A guided air cylinder lowers this piece onto a filled 25 kg sack to steady it while a robot swings it round, pressing with up to 160 N. It is screwed under the cylinder's 98 × 46 mm end plate by four M8 threads, 31 mm apart along the plate and 28 mm across it; the sack's middle lies 94 mm forward of the cylinder's axis, and the pad must rise between two frame plates 240 mm apart, from which M8 screw heads stand 8 mm inward. Paper sacks must not be snagged or cut, the gripper has no weight to spare, and 300 are needed a year.

A broad, light, smooth plate does this. I laser-cut it from 9.53 mm aluminium, 200 mm wide, which leaves 20 mm to the frame on each side, and 12 mm to the screw heads. It is 178 mm long and reaches 138 mm forward of the cylinder but only 40 mm back, so that it bears nearer the sack's middle.

Four windows with 12 mm corners bring it down to about 0.53 kg. Some 17,000 mm² still touch the sack, so 160 N makes about 9.4 kPa. The outer corners are rounded to 24 mm.

The screws enter from the sack's side, and their countersunk heads finish flush, so they don't catch the paper. The plate's own edges could: left square, as the laser cuts them, the outline and the windows may cut a sack that bulges round them. So all these edges are rounded to 2 mm on the sack's side, with a radius cutter; this costs some 3,200 mm² of contact. The ribs beside the large windows see only about 4 MPa; the thickness is used by the countersinks.

CAD program (build123d, mm):

```python
"""Top pad."""

import math
from collections import namedtuple
from build123d import *

X, Y, Z = Vector(1, 0, 0), Vector(0, 1, 0), Vector(0, 0, 1)
STOCK = 3  # machining allowance on castings
PLATE_10 = 9.53
LEAD_IN = 0.5
Guide = namedtuple("Guide", "name slide size plate bore stroke rod rod_pitch screw screws plate_screws")
GUIDE = Guide("Guided cylinder", "Guided slide", (100, 48, 213), 15, 32, 175, 16, 37, 8, [(u, -v) for u in (-22.5, 22.5) for v in (73, 133)], [(u, v) for u in (-15.5, 15.5) for v in (-14, 14)])


def sin(angle):
    return math.sin(math.radians(angle))


def cos(angle):
    return math.cos(math.radians(angle))


def on_z(z, points):
    return [Vector(u, v, z) for u, v in points]


def plane(origin=(0, 0, 0), out=Z, across=None):
    return Plane(Vector(origin), x_dir=across or (Y if abs(out.X) > 0.5 else X), z_dir=out)


def at(origin=(0, 0, 0), out=Z, across=None):
    return plane(origin, out, across).location


def outline(points):
    """A face with corners (u, v), or (u, v, radius) where they are rounded."""
    ends = []
    for before, here, after in zip(points[-1:] + points[:-1], points, points[1:] + points[:1]):
        p, r = Vector(*here[:2]), here[2] if len(here) > 2 else 0
        a, b = ((Vector(*q[:2]) - p).normalized() for q in (before, after))
        half = a.get_angle(b) / 2
        back = r * cos(half) / sin(half)
        ends.append([p + a * back, p + (a + b).normalized() * (r / sin(half) - r), p + b * back] if r else [p])
    edges = []
    for here, after in zip(ends, ends[1:] + ends[:1]):
        if len(here) > 1:
            edges.append(Edge.make_three_point_arc(*here))
        if (after[0] - here[-1]).length > 1e-6:
            edges.append(Edge.make_line(here[-1], after[0]))
    return Face(Wire(edges))


def oblong(u0, u1, v0, v1, r=0):
    return [(u0, v0, r), (u1, v0, r), (u1, v1, r), (u0, v1, r)]


def prism(points, on, height, draft=0, edge=0, both=False, mode=Mode.ADD):
    """Extrudes an outline, with draft, and rounds the far edge or both edges."""
    section = outline(points)
    section = section if section.normal_at().Z > 0 else outline(points[::-1])
    solid = Solid.extrude_taper(section, Z * height, draft) if draft else Solid.extrude(section, Z * height)
    if edge:
        levels = solid.edges().group_by(Axis.Z)
        solid = solid.fillet(edge, [*levels[-1], *(levels[0] if both else ())])
    add(on.location * solid, mode=mode)


Holes = namedtuple("Holes", "spots out d depth thread thread_depth pitch reamed flat countersink", defaults=(0, 0, 0, False, False, 0))
Seat = namedtuple("Seat", "spot out d depth fit clear inner", defaults=(0, False, STOCK + 1, 0))
Flat = namedtuple("Flat", "spot out length width clear", defaults=(STOCK + 1,))
FACE_MILL, DRILL_POINT = 80, 118


def key_outline(key):
    return oblong(-key.width / 2, key.width / 2, -key.length / 2, key.length / 2, key.width / 2)


def spun(section):
    return Solid.revolve(Plane.XZ * outline(section), 360, Axis.Z)


def machine(features):
    """Takes the machined features out of the piece that is being built: faces and seats first, then holes."""
    seats, holes = [], []
    for f in features:
        if isinstance(f, Holes):
            point = 0 if f.flat or f.reamed else f.d / 2 * cos(DRILL_POINT / 2) / sin(DRILL_POINT / 2)
            mouth = [(f.d / 2, -f.thread_depth), (f.thread / 2, -f.thread_depth), (f.thread / 2, 1)] if f.thread else [(f.d / 2, 1)]
            if f.countersink:
                mouth = [(f.d / 2, (f.d - f.countersink) / 2), (f.countersink / 2 + 1, 1)]
            hole = spun([(0, -f.depth - point), (f.d / 2, -f.depth), *mouth, (0, 1)])
            holes += [at(spot, f.out) * hole for spot in f.spots]
        elif isinstance(f, Seat):
            r = f.d / 2
            mouth = [(r, -LEAD_IN), (r + 2 * LEAD_IN, LEAD_IN), (f.inner / 2, LEAD_IN)] if f.fit else [(r, f.clear), (f.inner / 2, f.clear)]
            seats.append(at(f.spot, f.out) * spun([(f.inner / 2, -f.depth), (r, -f.depth), *mouth]))
        elif isinstance(f, Flat):
            seats.append(at(f.spot, f.out) * Solid.extrude(outline(oblong(-f.length / 2, f.length / 2, -f.width / 2, f.width / 2, FACE_MILL / 2)), Z * f.clear))
        else:
            seats.append(at(f.spot - f.out * f.key.sunk, f.out) * Solid.extrude(outline(key_outline(f.key)), Z * f.key.height))
    for cutters in (seats, holes):
        if cutters:
            add(cutters, clean=False, mode=Mode.SUBTRACT)


Plate = namedtuple("Plate", "outline thickness openings cuts", defaults=((), ()))


def window(u, v, centre=(0, 0), r=1):
    return Pos(*centre) * outline(oblong(-u / 2, u / 2, -v / 2, v / 2, r))


TOP_PAD = Plate(oblong(-40, 138, -100, 100, 24), PLATE_10, [window(*size, (u, side * v), 12) for size, u, v in (((74, 70), 81, 45), ((50, 40), 3, 60)) for side in (-1, 1)],
                [Holes(on_z(0, [(v, u) for u, v in GUIDE.plate_screws]), -Z, 9, 11, countersink=18)])
plate = TOP_PAD

with BuildPart() as piece:
    prism(plate.outline, Plane.XY, plate.thickness)
    if plate.openings:
        extrude(list(plate.openings), plate.thickness, dir=Z, mode=Mode.SUBTRACT)
    fillet(piece.edges().group_by(Axis.Z)[0], 2)  # outline and windows, on the sack's side: square edges may cut the paper
    machine(plate.cuts)

result = piece.part
```
